Background: on each side of a model steam locomotive, a bright rod couples the cranks of the first three axles. Gears already link the second and third; the rod alone turns the first.

- Crankpins 1.2 mm in diameter, 9.75 mm apart in a row.
- Measured outward from the wheels' crank bosses, the pin heads on the first two axles, and another rod on the third, begin at 0.4 mm. Between the pins the wheel hubs lie 0.15 mm behind the boss faces.
- It mustn't bind against the gears, or when axles shift sideways: the first and third 0.3 mm each way, the second 0.1 mm. The flanges have 0.5 mm of play between the rails.
- The motor's full running torque can put 5 N along it.
- It is in full view and should look like a fluted steel rod.
- Quantity: 20,000 a year.

With 0.4 mm between boss and pin head, the rod is a 0.3 mm stamping, which leaves 0.1 mm of play. It tilts freely as the axles shift, so long as the three pins stay within 0.1 mm of a line. On a curve they can: over the 19.5 mm between the first and third axles, even a 195 mm radius bows the track by only 0.24 mm, and the flanges have 0.5 mm of play. The rod does keep the first and third axles from shifting fully one way while the second shifts the other. That would put the pins 0.4 mm out of line, and bending the rod the remaining 0.3 mm takes at least 0.5 N. Nickel silver looks like bright steel and needs no plating.

The three holes are 1.35 mm on 1.2 mm pins. That 0.15 mm lets the gears set the second and third axles without the rod forcing them. Eyes 2.4 mm across leave a wall of about 0.5 mm round each hole.

The shank is 0.96 mm wide. Its section of 0.29 mm² sees 17 MPa at 5 N, and over a 9.75 mm span it would buckle only at about 28 N. The flutes are coined 0.1 mm deep and stand out as much behind, so the metal keeps its thickness. They stop short of the eyes, clear of the bosses, and pass the hubs with 0.05 mm to spare even when the rod lies against the bosses.

The model, in OpenSCAD:

```openscad
/* Front rod. Origin: the middle of the eye on the third axle's pin, on the face
   toward the wheels; +x points to the first axle, +z outward. */

$fn = 96;

AXLE_PITCH = 9.75;
SHEET = 0.3;
FLUTE = 0.1;
ROD_EDGE = 0.48;
EYE_D = 1.35;  // loose on the crankpins, since gears link the second and third axles

ROD_EYES = [for (i = [0:2]) i * AXLE_PITCH];
FRONT_FLUTES = [for (i = [0:1]) [ROD_EYES[i] + 1.8, ROD_EYES[i] + AXLE_PITCH - 1.8, 0.3]];

eps = 0.01;

module link() {
    linear_extrude(SHEET)
        difference() {
            union() {
                translate([0, -ROD_EDGE])
                    square([ROD_EYES[2], 2 * ROD_EDGE]);
                for (x = ROD_EYES)
                    translate([x, 0])
                        circle(d = 2.4);
            }
            for (x = ROD_EYES)
                translate([x, 0])
                    circle(d = EYE_D);
        }
}

// 45 degree sides down from z = 0, with a straight rim of eps above
module flute(x0, x1, width) {
    floor_size = [x1 - x0, width];
    rim_size = [x1 - x0 + 2 * FLUTE, width + 2 * FLUTE];

    translate([(x0 + x1) / 2, 0, 0])
        hull() {
            translate([0, 0, -FLUTE])
                linear_extrude(FLUTE, scale = [rim_size[0] / floor_size[0], rim_size[1] / floor_size[1]])
                    square(floor_size, center = true);
            linear_extrude(eps)
                square(rim_size, center = true);
        }
}

difference() {
    union() {
        link();
        for (f = FRONT_FLUTES)  // a flute is sunk, and stands out behind
            flute(f[0], f[1], f[2]);
    }
    for (f = FRONT_FLUTES)
        translate([0, 0, SHEET])
            flute(f[0], f[1], f[2]);
}
```
